Front wheel of a tracked pool robot; 200,000 a year, the same for left and right. Datum: its axis, and z = 0 at the inner end of the wheel's own teeth, z outward.

1. It turns at 26 rpm on a fixed acetal bush, 33 mm across and slightly tapered. The bush's flange ends at z = -3, and a keeper disc stands at z = 23.
2. On the right, a motor pinion drives it and it drives a brush pinion. Both have 12 teeth, module 2.25, 20 degrees, shift 0.4, are 18 mm wide from z = 0, and lie 42.75 mm from the axis. The ratio is 12 to 50, with the same sense of rotation. Tooth force: 200 N rated.
3. It carries a track with 96 teeth at 10.2 mm pitch, of which 42 pass in one turn of the wheel. These are 4 mm high, 3.6 mm thick at the root, and reach from z = -0.5 to 20.5. The belt is 2.5 mm thick and must be held 0.6 mm outside its free radius.

All of it runs in pool water with some sand, unlubricated.

Pinions inside the wheel that turn the same way mean an internal gear, so ring gear and track sprocket become one moulding. Acetal suits the teeth and runs wet without grease.

The 50 teeth are 19 mm deep, enough for the 18 mm pinions, with 0.35 mm of backlash for moulding spread and grit. Outside are 42 grooves, 5 mm deep, on a rim of radius 67.5 mm. A flange beyond the grooves keeps the track from walking outward off the wheel.

Between the two sets of teeth the wall would be thick at each gear tooth, so fifty 2.3 mm holes core it out. The web and flange are 2.5 mm. Four windows let water and sand out, with ribs between them.

The hub is 25.6 mm long in a 26 mm space. Its bore tapers with the bush and keeps 0.3 mm of play on diameter. Gear force and track pull together, about 380 N, press on 33 x 25 mm: 0.5 MPa. Rim and gear have lead-ins for assembly.

The part in CadQuery (millimetres):

```python
"""Front wheel."""

import math
import cadquery as cq

WALL = 2.5
DRAFT = 0.7
ROOT = 1.2  # radius of the inside corners between walls
TRACK_PITCH = 10.2
FRONT_TEETH = 42
BELT = 2.5
TOOTH_HEIGHT = 4
TRACK_STRETCH = 0.6  # the wheels are so much larger in radius than the moulded loop, which they keep taut
FRONT_R = FRONT_TEETH * TRACK_PITCH / math.tau
LEAD_IN = 1.2  # on the teeth of track, wheels and pinions
MODULE = 2.25
RING_TEETH = 50
SHIFT = 0.4
BACKLASH = 0.35
PLAY = 0.3  # on diameter
BUSH_D = 33


def polar(r, degrees, x=0, y=0):
    return (x + r * math.cos(math.radians(degrees)), y + r * math.sin(math.radians(degrees)))


def spun(profile):
    """A section (r, z) turned about z."""
    return cq.Workplane("XZ").polyline(profile).close().revolve(360, (0, 0, 0), (0, 1, 0))


def around(body, count):
    """Evenly spaced copies about z, the first one in place."""
    copies = [body.val().rotate(cq.Vector(0, 0, 0), cq.Vector(0, 0, 1), 360 * k / count) for k in range(count)]
    return cq.Workplane("XY").newObject(copies)


def gear(teeth, root, tip, thicker, height, draft):
    """Core and one tooth, on +x, of an involute gear, 20 degrees; thicker is added to the tooth at the pitch circle."""
    angle, pitch = math.radians(20), MODULE * teeth / 2
    base = pitch * math.cos(angle)
    involute = lambda a: math.tan(a) - a
    middle = (math.pi / 2 + 2 * SHIFT * math.tan(angle)) / teeth + thicker / (2 * pitch) + involute(angle)
    half = lambda r: math.degrees(middle - involute(math.acos(min(base / r, 1))))
    waist = (root + tip) / 2

    # the flats between the teeth are the sides of a regular polygon
    flat = root * math.cos(math.radians(180 / teeth - half(root)))
    core = cq.Workplane("XY").polygon(teeth, 2 * flat / math.cos(math.pi / teeth)).extrude(height, taper=draft)

    # each flank is an arc, so the tooth is what two discs share, cut off at the tip
    flank = cq.Edge.makeThreePointArc(*(cq.Vector(*polar(r, -half(r))) for r in (root, waist, tip)))
    centre, radius = flank.arcCenter(), flank.radius()
    end, length = polar(tip, half(tip))[0], 1.25 * (tip - root)
    tooth = (
        cq.Workplane("XY").moveTo(centre.x, centre.y).circle(radius).extrude(height, taper=draft)
        .intersect(cq.Workplane("XY").moveTo(centre.x, -centre.y).circle(radius).extrude(height, taper=draft))
        .intersect(cq.Workplane("XY").moveTo(end - length / 2, 0).rect(length, 4 * MODULE).extrude(height, taper=draft))
    )
    return core, tooth


WHEEL_WEB, WHEEL_FLANGE = 19, 21.5  # where web and flange begin

ring = MODULE * RING_TEETH / 2
flange, face, tips = FRONT_R - BELT / 2 - 0.7, WHEEL_FLANGE + WALL, ring - MODULE * (0.9 - SHIFT)
bore = (BUSH_D + PLAY) / 2

# rim, with grooves for the track's teeth, one groove on +x
rim, root = FRONT_R - BELT / 2 + TRACK_STRETCH, FRONT_R - BELT / 2 - TOOTH_HEIGHT - 0.4
mouth, floor = polar(rim, math.degrees(3 / rim)), polar(root, math.degrees(1.9 / root))
outer = tuple(f + 1.4 * (m - f) for m, f in zip(mouth, floor))  # the groove's side, carried on past the rim
groove = (
    cq.Sketch()
    .polygon([(floor[0], -floor[1]), (outer[0], -outer[1]), outer, floor, (floor[0], -floor[1])])
    .vertices("<X")
    .fillet(ROOT)
)
groove = (
    cq.Workplane(cq.Plane((0, 0, WHEEL_FLANGE), (1, 0, 0), (0, 0, -1)))
    .placeSketch(groove)
    .extrude(WHEEL_FLANGE, taper=-0.55)
)
narrow = rim - WHEEL_FLANGE * math.tan(math.radians(0.55))
wheel = spun([(0, 0), (narrow, 0), (rim, WHEEL_FLANGE), (0, WHEEL_FLANGE)]).cut(around(groove, FRONT_TEETH))

# flange
wheel = wheel.union(spun([
    (62 - WALL * math.tan(math.radians(20)), WHEEL_FLANGE), (flange, WHEEL_FLANGE),
    (flange, face - 0.8), (flange - 0.8, face), (62, face),
]))

# ring gear
core, tooth = gear(RING_TEETH, tips, ring + MODULE * (1.2 + SHIFT), BACKLASH, WHEEL_WEB, 0.55)
wheel = wheel.cut(core).cut(around(tooth, RING_TEETH))

# taken off the wheel's inner edge, so that it draws the track up onto its rim
wheel = wheel.cut(spun([(rim - 1.5 * LEAD_IN, -LEAD_IN), (rim + 1, -LEAD_IN), (rim + 1, 2 * LEAD_IN + 2)]))
wheel = wheel.cut(spun([(0, 0), (tips + LEAD_IN, 0), (tips - LEAD_IN, 2 * LEAD_IN), (0, 2 * LEAD_IN)]))

# cores out each tooth's root
wheel = wheel.cut(
    cq.Workplane("XY")
    .polarArray(ring + 3.4, 180 / RING_TEETH, 360, RING_TEETH)
    .circle(2.3 / 2)
    .extrude(WHEEL_WEB - 1, taper=0.55)
)

# hub
wheel = wheel.union(spun([
    (bore - 1, -2.8), (bore + 2.4, -2.8), (bore + 2.7, WHEEL_WEB), (bore + 2.6, 22.8), (bore - 1, 22.8),
]))
wheel = wheel.cut(spun([(0, -3), (bore + 0.6, -3), (bore, -2.2), (bore - 0.25, 23), (0, 23)]))

# windows in the web
window = (
    cq.Workplane("XY", origin=(0, 0, WHEEL_WEB))
    .moveTo(*polar(50, -24))
    .threePointArc((50, 0), polar(50, 24))
    .lineTo(34, 12)
    .threePointArc((27, 0), (34, -12))
    .close()
    .extrude(WHEEL_FLANGE - WHEEL_WEB)
)
wheel = wheel.cut(around(window, 4))

# ribs between the windows
wheel = wheel.union(
    cq.Workplane("XY", origin=(0, 0, WHEEL_FLANGE))
    .polarArray((bore + 2 + 62) / 2, 45, 360, 4)
    .rect(62 - (bore + 2), 1.6)
    .extrude(22.7 - WHEEL_FLANGE, taper=DRAFT)
)

result = wheel
```
